- Backs a thin control panel on a vehicle and joins the two side walls of its housing.
- Datum: the panel's lower edge and centreline, in the panel's plane.
- Panel: 336 × 133, 1.5 thick. M4 screws, 6 long, at x −160, 0 and 160, 9 and 115 up. It comes off for service.
- Side walls: inner faces at x ±165.5.
- Behind the panel, buttons, their nuts and a screen take up x −148 to 143, from 21 to 101 up. They go in and out with the panel.
- A lid closes over the top: stay below 126.
- Load: hands pressing buttons and striking the emergency stop.
- Indoors; 200 a year.

The panel is too thin to hold M4 threads, so the frame holds them. At 4 mm it gives more than five turns, and the 6 mm screws just pass through. That saves six separate nuts. It is S235 plate, laser cut flat and tapped.

It is 331 wide, the distance between the side walls, and is welded to both. This also ties the open front of the housing together. It runs from 2 to 124 up, under the lid.

One window of 306 × 92 lets the panel come out with all its controls wired. It clears the outermost button nut by 5. Strips of 12.5 at the sides, 14 below and 16 above remain behind the panel's edge, so a blow on the emergency stop presses the panel onto the frame and not on its screws.

CAD program (FreeCAD, mm):

```python
"""Panel frame."""

import FreeCAD as App
import Part
from FreeCAD import Vector

THIN = 1.5
WALL = 2.5
NOSE_HALF = 168
PANEL_H = 133
PANEL_SCREWS = [(x, s) for s in (9, 115) for x in (-160, 0, 160)]
PANEL_FRAME_T = 4


def pm(half, centre=0):
    return centre - half, centre + half


def prism(us, vs, span, radius=0):
    """A box over us, vs and span along x, y and z, with its upright edges rounded."""
    height = span[1] - span[0]
    box = Part.makeBox(us[1] - us[0], vs[1] - vs[0], height, Vector(us[0], vs[0], span[0]))
    if radius:
        upright = [e for e in box.Edges if abs(e.Vertexes[0].Z - e.Vertexes[-1].Z) > height / 2]
        box = box.makeFillet(radius, upright)
    return box


def rounds(points, d, span):
    return [Part.makeCylinder(d / 2, span[1] - span[0], Vector(x, y, span[0])) for x, y in points]


span = (-THIN - PANEL_FRAME_T, -THIN)
frame = prism(pm(NOSE_HALF - WALL), (2, PANEL_H - 9), span)
frame = frame.cut(prism(pm(153), (16, 108), span, 5))
frame = frame.cut(rounds(PANEL_SCREWS, 4, span))

result = frame
Part.show(result)
```
